Design the inner upright of a fireplace screen's wing, the one beside the hinge line. It spans from 36 to 830 mm above the hearth. At both ends it meets a 16 mm square rail in a corner that is seen from all sides, eight 6 mm square bars end on its inner face, and mesh laps its back. Both rails are tubes, and the lower one has a 3 mm vent in its underside. Two hinge barrels, 10 mm long, lie on its rear outer corner, centred 77 mm from the top and 76 mm from the bottom, with their pins' axis 4.4 mm behind it. The next panel's upright stands 1.5 mm away when opened flat. If someone lifts the screen by this wing, each hinge pulls sideways with 64 N, in opposite directions, and one of them also carries 78 N of weight. A hand may push on it with 50 N at mid-height. We need 4,000 a year, for use beside an open fire.

Both corners are on view and there is no foot, so both ends get the same treatment: a 45 degree mitre against the rail. The stile is S235 square tube, 16 × 16 × 1.2 mm, sawn to 794 mm on its long side and 762 mm on its short one.

The hinge pulls form a couple of 64 × 0.64 = 41 N m, which the rails hold with 53 N each, 69 mm from the barrels: 3.6 N m, or 12 MPa on about 305 mm³. The hand push bends it more: 50 × 778 / 4 = 9.7 N m, or 32 MPa.

The worst stress is in the wall under a barrel, taken as 10 × 1.2 mm: 64 × 4.4 / 2.4 + 78 × 4.4 / 20 = 135 MPa, against a yield of 235. The tube has no holes: its mitred ends open into the rails, so hot air from welding leaves through them.

CAD program (CadQuery, mm):

```python
"""Hinge stile, lying down: x = 0 is 822 mm above the hearth, x runs down and +y faces the hinge line."""

import cadquery as cq

HEIGHT = 830
LEG = 36
TUBE = 16
TUBE_R = 2
WALL = 1.2
FRAME_H = HEIGHT - LEG
LENGTH = FRAME_H - TUBE  # along the centre line


def bar(size, radius):
    """A square bar along x with rounded corners, overlong at both ends."""
    return (
        cq.Workplane("YZ", origin=(-TUBE, 0, 0))
        .rect(size, size)
        .extrude(LENGTH + 2 * TUBE)
        .edges("|X")
        .fillet(radius)
    )


# A length of stock along x from 0, mitred at 45 degrees so that its long side is +y.
mitres = (
    cq.Workplane("XY")
    .polyline([(-TUBE, TUBE), (LENGTH + TUBE, TUBE), (LENGTH - TUBE, -TUBE), (TUBE, -TUBE)])
    .close()
    .extrude(TUBE, both=True)
)

result = bar(TUBE, TUBE_R).cut(bar(TUBE - 2 * WALL, TUBE_R - WALL)).intersect(mitres)
```
